- One of twelve loose current bridges, 30° apart, between a pin and a breaker arm on one axis. 360,000 a year.
- Heights z run from a plane 3.5 mm behind the arm's shoulder, where its neck starts.
- Pin: Ø35, from the front, up to 5 mm off axis at entry. Its full diameter ends between z 35 and 45.
- Arm: Ø28 neck from z 3.5 to 12.5, then a Ø29 collar that the part must ride over and hook behind.
- Two loose rings, Ø49 × Ø39.5 × 2.5, undersides at z 0.5 and 38.2. Each has a blind slot underneath per bridge, 1 high, from radius 21.25 outward, 3.12 wide there and 3.58 at the rim. The rims stop inward travel.
- Four ring springs, coil Ø4.2, centred on radius 35.9 at z 7.5, 12.5, 47.5 and 52.5. Together they press this part inward with 55 N when racked in.
- 52.5 A continuous at up to 105 °C; 5.25 kA fault peak; greased sliding.
- Room: radius 45, z −3 to 65.

Current and heat call for copper ETP, hard drawn and silver plated. The slots taper by 8°, so the finger is an 8° wedge. Forty-five of them close to a full ring and are turned together, which makes every face but the flanks round about the axis.

The nose sits at radius 17 and z 48.5, ahead of the pin's shallowest reach. A 34° ramp leads to it from a Ø48 mouth. The lug, at radius 13, fits the neck between z 3.8 and 12.3, and its 0.15 mm crown keeps a rocked finger off its corners. Both faces are tighter than their mates, so each bears at two spots. These lie on the flanks' edges, which would scrape the silver if left sharp; they are tumbled to a radius of 0.2 mm before plating.

At each ring a notch rests on the rim with 0.25 mm of end play, and a heel enters the slot by 3 mm. Passing the collar draws the rear heel out by 1.8 mm, so it stays guided.

The spring seats are Ø4.3 and 1.7 deep. They leave 46 mm² of copper, or 1.1 A/mm².

CAD program (build123d, mm):

```python
"""Finger. Curved about the axis: nose and lug are hollow across, and each bears at two spots on the larger pin or arm."""

from math import cos, radians, tan
from build123d import *

WEDGE = 8  # degrees between the flanks, which point at the axis
LENGTH = 60
BACK_R = 35.5
MOUTH_R = 24
NOSE_R = 17  # tulip 35: the fixed contact lifts each nose, 11.5 under the mouth
NOSE_ROUND = 3.5
RAMP, REAR_RAMP = 34, 45  # degrees to the axis, before and behind the nose
WAIST_R = 22
LUG_R = 13  # grips the arm's neck and hooks behind its collar
LUG_BOTTOM, LUG_TOP = 3.8, 12.3
LUG_CROWN = 0.15  # a rocked lug bears near its middle, clear of the corner that hooks
CORNER, SMALL_CORNER = 1, 0.3
FLANK_EDGE = 0.2  # left by tumbling before plating, so that nose and lug don't scrape the silver
SEAT_D = 4.3  # 0.1 of play on the coil, 1.7 deep
SEATS_Z = (7.5, 12.5, 47.5, 52.5)
HEEL_R, HEEL_H = 21.5, 1  # a heel runs 3 deep into a slot under each ring and keeps the finger upright
END_PLAY = 0.25  # of a ring in its notch, so that the finger can rock
RING_R = 24.5
RING_T = 2.5
FRONT_RING_Z, REAR_RING_Z = 38.2, 0.5
COIL_D = 4.2
LOOP_R = 35.2  # off the fingers, the loop shrinks until its turns press on each other along the inside
GRIP = 0.7  # the seats hold the loop's radius so much wider, lift its turns apart and take the whole pull
APEX_R = NOSE_R + NOSE_ROUND * (1 - cos(radians(REAR_RAMP - RAMP) / 2) / cos(radians(REAR_RAMP + RAMP) / 2))
APEX_Z = LENGTH - (MOUTH_R - APEX_R) / tan(radians(RAMP))
WAIST_Z = APEX_Z - (WAIST_R - APEX_R) / tan(radians(REAR_RAMP))
LUG_Z = (LUG_BOTTOM + LUG_TOP) / 2
NOTCH_TOP = RING_T + END_PLAY  # above a ring's underside
SEAT_R = LOOP_R + GRIP + (SEAT_D - COIL_D) / 2


def ring_seat(z):
    """Down the notch's floor, which rests on the rim of the ring at z, and round the heel."""
    return [(RING_R, z + NOTCH_TOP, 0), (RING_R, z + HEEL_H, 0), (HEEL_R, z + HEEL_H, 0), (HEEL_R, z, 0)]


def finger_outline():
    # (radius, height, rounding), from the lug's rear corner round the back to its front corner
    corners = [(LUG_R + LUG_CROWN, LUG_BOTTOM, CORNER),
               # A pressed slot is too shallow for a ring that floats, so a low step holds the rear one down
               (HEEL_R, LUG_BOTTOM, SMALL_CORNER), (HEEL_R, REAR_RING_Z + NOTCH_TOP, 0),
               *ring_seat(REAR_RING_Z), (RING_R, REAR_RING_Z, 0), (RING_R, 0, SMALL_CORNER),
               (BACK_R, 0, CORNER), (BACK_R, LENGTH, CORNER), (MOUTH_R, LENGTH, CORNER), (APEX_R, APEX_Z, NOSE_ROUND),
               (WAIST_R, WAIST_Z, 0), (WAIST_R, FRONT_RING_Z + NOTCH_TOP, 0),
               *ring_seat(FRONT_RING_Z), (WAIST_R, FRONT_RING_Z, 0),
               (WAIST_R, LUG_TOP, SMALL_CORNER), (LUG_R + LUG_CROWN, LUG_TOP, CORNER)]
    with BuildSketch() as outline:
        with BuildLine():
            sides = Polyline([(r, z) for r, z, _ in corners])
            ThreePointArc(sides @ 1, (LUG_R, LUG_Z), sides @ 0)
        make_face()
        for r, z, rounding in corners:
            if rounding:
                fillet(outline.vertices().sort_by_distance((r, z))[0], rounding)
        with Locations([(SEAT_R, z) for z in SEATS_Z]):
            Circle(SEAT_D / 2, mode=Mode.SUBTRACT)
    return outline.sketch


with BuildPart() as finger:
    with BuildSketch(Plane.XZ.rotated((0, 0, -WEDGE / 2))):
        add(finger_outline())
    revolve(axis=Axis.Z, revolution_arc=WEDGE)
    # Nose and lug bear on the flanks' edges; the rounding runs on as far as the outline is smooth
    flanks = finger.faces().sort_by(Axis.Y)
    fillet([flank.edges().sort_by_distance((r, 0, z))[0]
            for flank in (flanks[0], flanks[-1]) for r, z in ((NOSE_R, APEX_Z), (LUG_R, LUG_Z))], FLANK_EDGE)

result = finger.part
```
